- Base of a portable candle holder. It stands on a table, carries the column and catches wax.
- Datum: column axis and table top.
- Column: a tube of 24 mm outside diameter and 22.4 mm bore, upright on the axis. Wax and wash water come down the bore; the water must get out.
- Drips fall from a lip of 24.5 mm radius, 105 mm up, also with the holder tilted by 15 degrees.
- Handle: its foot lies on the outside of a wall that slopes at 55 degrees. Two 2.5 mm rivets go through square to the wall, 17.3 mm apart, 55.3 mm from the axis and 7.2 mm up on the inner face.
- The handle's neck, 4.4 mm wide, rises past the rim. Its inner side is at 62 mm radius at 12 mm height and at 64 mm from 13 mm up.
- Loaded with its candle, the holder weighs 270 g, with its centre of gravity up to 98 mm high and 7 mm off the axis. It must stand on a 15 degree slope.
- At most 140 mm across; keep it light.
- 20,000 a year.

The pan has to be light, hold wax and locate a tube, so I press it from 0.8 mm brass C260, which draws deeply and solders well.

At 15 degrees, drips land about 52 mm from the axis. The rim at 63.5 mm catches them. The flat floor reaches out to about 49 mm, while the slope needs only 98 x 0.27 + 7 = 33 mm.

A central dome carries a well of 24.1 mm bore, which leaves 0.1 mm on diameter for solder round the tube. The well's floor, 8.5 mm up, supports the tube's end and forms a ledge for wax. A 12 mm hole in it drains water.

An even rim would run into the handle's neck, so over 20 degrees of arc it is kicked up by as much as 22 degrees more. No wall is undercut, so the press tools can withdraw. The 2.7 mm rivet holes are pierced after drawing, so that they stay round and in place.

The model, in FreeCAD:

```python
"""Pan."""

from math import copysign, cos, radians, sin
import FreeCAD as App
import Part
from FreeCAD import Vector

SHEET = 0.8  # thickness
STEM_D = 24
SEAM = 0.1
PAN_D = 127
WELL_Z, DRAIN_D = 8.5, 12  # the stem stands in a well in the dome; its floor catches drips, its hole lets wash water out
WELL_BEND = 1.2  # restruck; it rounds the dome's top beside the stem
WELL_R = (STEM_D + SEAM + SHEET) / 2
DOME = [(WELL_R, WELL_Z - SHEET / 2, WELL_BEND), (WELL_R, 14, WELL_BEND), (20.5, 9.3, 20), (29.5, SHEET / 2, 8)]
FLOOR_R, WALL_ANGLE, WALL_L, PAN_BEND = 51, 55, 12.5, 3
RIM_ANGLE = 16
KICK_ANGLE, KICK_SPAN = 22, 20  # the rim is turned up over the handle's neck
RIVET_HOLE = 2.7
RIVET_UP = 8
RIVET_SPREAD = 18  # degrees apart
RIM_W = (PAN_D / 2 - FLOOR_R - WALL_L * cos(radians(WALL_ANGLE))) / cos(radians(RIM_ANGLE))
UP_WALL = Vector(cos(radians(WALL_ANGLE)), 0, sin(radians(WALL_ANGLE)))
INWARD = Vector(-sin(radians(WALL_ANGLE)), 0, cos(radians(WALL_ANGLE)))
WALL = Vector(FLOOR_R, 0, SHEET / 2) + UP_WALL * RIVET_UP
ORIGIN, AXIS = Vector(0, 0, 0), Vector(0, 0, 1)


def sheet_section(corners, edge):
    """Radial section of a pressing, from inside its centre hole through the corners to the rim, trimmed upright."""
    start = Vector(DRAIN_D / 4, 0, corners[0][1])
    points = [start, *[Vector(x, 0, z) for x, z, _ in corners], edge]
    runs = [(b - a).normalize() for a, b in zip(points, points[1:])]
    normals = [Vector(-run.z, 0, run.x) for run in runs]

    def bends(offset):
        """Start, middle and end of each bend on one face of the sheet."""
        arcs = []
        for (x, z, radius), n0, n1 in zip(corners, normals, normals[1:]):
            bend = copysign(radius, n1.cross(n0).y)  # positive when it turns upward
            centre = Vector(x, 0, z) + (n0 + n1) * (bend / (1 + n0.dot(n1)))
            arcs.append([centre + n * (offset - bend) for n in (n0, (n0 + n1).normalize(), n1)])
        return arcs

    half = SHEET / 2
    rim_half = half / runs[-1].x
    path = [
        [start - AXIS * half],
        *bends(-half),
        [edge - AXIS * rim_half],
        [edge + AXIS * rim_half],
        *[arc[::-1] for arc in reversed(bends(half))],
        [start + AXIS * half],
    ]
    edges = []
    for stop, following in zip(path, path[1:] + path[:1]):
        if len(stop) == 3:
            edges.append(Part.Arc(*stop).toShape())
        edges.append(Part.LineSegment(stop[-1], following[0]).toShape())
    return Part.Wire(edges)


def pan_section(bearing):
    """The pan's section at a bearing from the handle, drawn on XZ."""
    kick = KICK_ANGLE * cos(radians(180 * bearing / KICK_SPAN)) ** 4
    knee = Vector(FLOOR_R, 0, SHEET / 2) + UP_WALL * WALL_L
    slope = Vector(cos(radians(RIM_ANGLE + kick)), 0, sin(radians(RIM_ANGLE + kick)))
    edge = knee + slope * RIM_W
    corners = [*DOME, (FLOOR_R, SHEET / 2, PAN_BEND), (knee.x, knee.z, PAN_BEND)]
    return sheet_section(corners, edge)


def pan_dish():
    """The pan before it is pierced."""
    dish = (
        Part.Face(pan_section(KICK_SPAN / 2))
        .revolve(ORIGIN, AXIS, 360 - KICK_SPAN)
        .rotated(ORIGIN, AXIS, KICK_SPAN / 2)
    )
    bearings = [KICK_SPAN * k / 12 for k in range(-6, 7)]
    sections = [pan_section(b).rotated(ORIGIN, AXIS, b) for b in bearings]
    return dish.fuse(Part.makeLoft(sections, True, False, False, 8))


pan = pan_dish().cut(Part.makeCylinder(DRAIN_D / 2, 2 * WELL_Z))
rivet_hole = Part.makeCylinder(RIVET_HOLE / 2, 2 * SHEET, WALL - INWARD * SHEET, INWARD)
for side in (1, -1):
    pan = pan.cut(rivet_hole.rotated(ORIGIN, AXIS, side * RIVET_SPREAD / 2))

result = pan
Part.show(result)
```
